- This gear takes the motor pinion's drive in a hobby servo, reduces it 5.33:1 and drives the next wheel at 4:1.
- Heights are from the case deck, in mm. It turns freely on a fixed 1.2 dia pin and rests on a pad 2.0 across and 0.1 high.
- Motor pinion: 9 teeth, module 0.2, 20°, shift +0.35, axis 5.72 away, teeth up to 1.05.
- Next wheel: 48 teeth, module 0.2, 20°, shift -0.3, axis 6.0 away on the same side, between 1.45 and 3.25. It overhangs this gear.
- Another gear on the same pin starts at 3.65.
- Worst torque 11.5 mN m, about 3,560 rpm, both ways; greased; damp air.
- 200,000 a year.

Two meshes on one pin make this a compound gear: a wheel of 48 teeth below and a pinion of 12 above, injection moulded in one piece of PA6.

The next wheel hangs over it at 1.45 mm. The lower wheel is therefore only 0.9 mm thick and ends at 1.05 mm, which leaves a 0.4 mm gap.

The pinion's roots are 2.06 mm across and the bore is 1.23 mm, so the wall between them is about 0.4 mm. Unfilled nylon flows into that and into module 0.2 teeth. The wheel's teeth are thinned by 0.05 mm for backlash, since nylon swells in damp air.

The gear is 3.45 mm tall, with 0.05 mm of float at each end. A plain land stands 0.1 mm above the pinion's teeth, so their ends never rub on the gear above. The gate breaks off in a dimple 0.2 mm deep beside the bore, away from the thrust pad.

The model, in FreeCAD:

```python
"""First gear. It is built with its underside at z = 0, which sits 0.15 above the case deck; deck_z and the other _z heights count from the base of the case."""

import math
import FreeCAD as App
import Part
from FreeCAD import Vector

deck_z = 18.1
stages = [(0.2, 9, 48), (0.2, 12, 48), (0.4, 7, 23), (0.4, 8, 23)]
tooth_forms = [(20, 0.35, 0.95, 0.9, 0.05), (20, 0.3, 1, 0.9, 0.04), (22.5, 0.35, 0.9, 0.9, 0.03), (22.5, 0.1, 1, 0.75, 0.03)]
tip_plays = [0.4, 0.25, 0.25, 0.25]  # in modules; the first stage has the deep roots of fine-pitch gears (DIN 58400)
end_float = 0.05
wheel_gap = 0.4
pad_h = 0.1
pad_w = 0.4
faces = [0.9, 1.8, 2, 3.9]
hood_z = 20.4
dish_depth = 1
first_z = deck_z + pad_h + end_float
second_z = hood_z + pad_h + end_float - dish_depth
third_z = second_z + faces[1] + wheel_gap
first_top = third_z - end_float
middle_pin_d = 1.2
pin_play = 0.03
pin_lead_in = 0.15
gate_well_d = 1.3
first_gate = (1.9, 0)
trough_depth = 0.2


def polar(r, angle):
    return Vector(r * math.cos(math.radians(angle)), r * math.sin(math.radians(angle)), 0)


def turned(profile):
    """A solid of revolution about Z through points (radius, z), closed along the axis."""
    points = [(0, profile[0][1]), *profile, (0, profile[-1][1]), (0, profile[0][1])]
    face = Part.Face(Part.makePolygon([Vector(r, 0, z) for r, z in points]))
    return face.revolve(Vector(0, 0, 0), Vector(0, 0, 1), 360)


def cored_hole(d, mouth, bottom, lead):
    """A hole from z = mouth to z = bottom, with a lead-in."""
    return turned([(d / 2 + lead, mouth), (d / 2, mouth + math.copysign(lead, bottom - mouth)), (d / 2, bottom)])


def gate_well(gate, depth):
    """The dimple round a gear's gate, in its underside."""
    return Part.makeCone(gate_well_d / 2, gate_well_d / 2 - depth / 4, depth, polar(*gate))


def teeth(module, count, pressure_angle, profile_shift, addendum, dedendum, backlash, phase):
    """An involute gear in plan, with round roots; phase is the first tooth's place, in pitches."""
    alpha, pitch_r = math.radians(pressure_angle), module * count / 2
    base_r = pitch_r * math.cos(alpha)
    root_r, tip_r = pitch_r + module * (profile_shift - dedendum), pitch_r + module * (profile_shift + addendum)
    foot_r = max(base_r, root_r + 0.3 * module)
    thickness = module * (math.pi / 2 + 2 * profile_shift * math.tan(alpha)) - backlash

    def half(r):
        roll = math.acos(base_r / r)
        return math.degrees(thickness / (2 * pitch_r) + math.tan(alpha) - alpha - math.tan(roll) + roll)

    flank, step = (foot_r, (foot_r + tip_r) / 2, tip_r), 360 / count
    arcs = []
    for k in range(count):
        at = (k + phase) * step
        arcs.append(Part.Arc(*[polar(r, at - half(r)) for r in flank]))
        arcs.append(Part.Arc(polar(tip_r, at - half(tip_r)), polar(tip_r, at), polar(tip_r, at + half(tip_r))))
        arcs.append(Part.Arc(*[polar(r, at + half(r)) for r in flank[::-1]]))
        arcs.append(Part.Arc(polar(foot_r, at + half(foot_r)), polar(root_r, at + step / 2), polar(foot_r, at + step - half(foot_r))))
    return Part.Face(Part.Wire([arc.toShape() for arc in arcs]))


def pinion_teeth(stage):
    """One tooth lies on the line of centres, in a gap of its wheel."""
    (module, count, _), (angle, shift, addendum, wheel_addendum, _) = stages[stage], tooth_forms[stage]
    return teeth(module, count, angle, shift, addendum, wheel_addendum + tip_plays[stage], 0, count / 2)


def wheel_teeth(stage):
    (module, _, count), (angle, shift, pinion_addendum, addendum, backlash) = stages[stage], tooth_forms[stage]
    return teeth(module, count, angle, -shift, addendum, pinion_addendum + tip_plays[stage], backlash, 0.5)


stage = 0
height = first_top - first_z
pin_d = middle_pin_d
gate = first_gate
well_depth = trough_depth

wheel = wheel_teeth(stage).extrude(Vector(0, 0, faces[stage]))
pinion = pinion_teeth(stage + 1).extrude(Vector(0, 0, height - pad_h))
# A plain land takes the thrust off the ends of the teeth
land = Part.makeCylinder(pin_d / 2 + pad_w, height)
gear = wheel.multiFuse([pinion, land]).removeSplitter()
gear = gear.cut(cored_hole(pin_d + pin_play, 0, height, pin_lead_in))
gear = gear.cut(gate_well(gate, well_depth))

result = gear
Part.show(result)
```
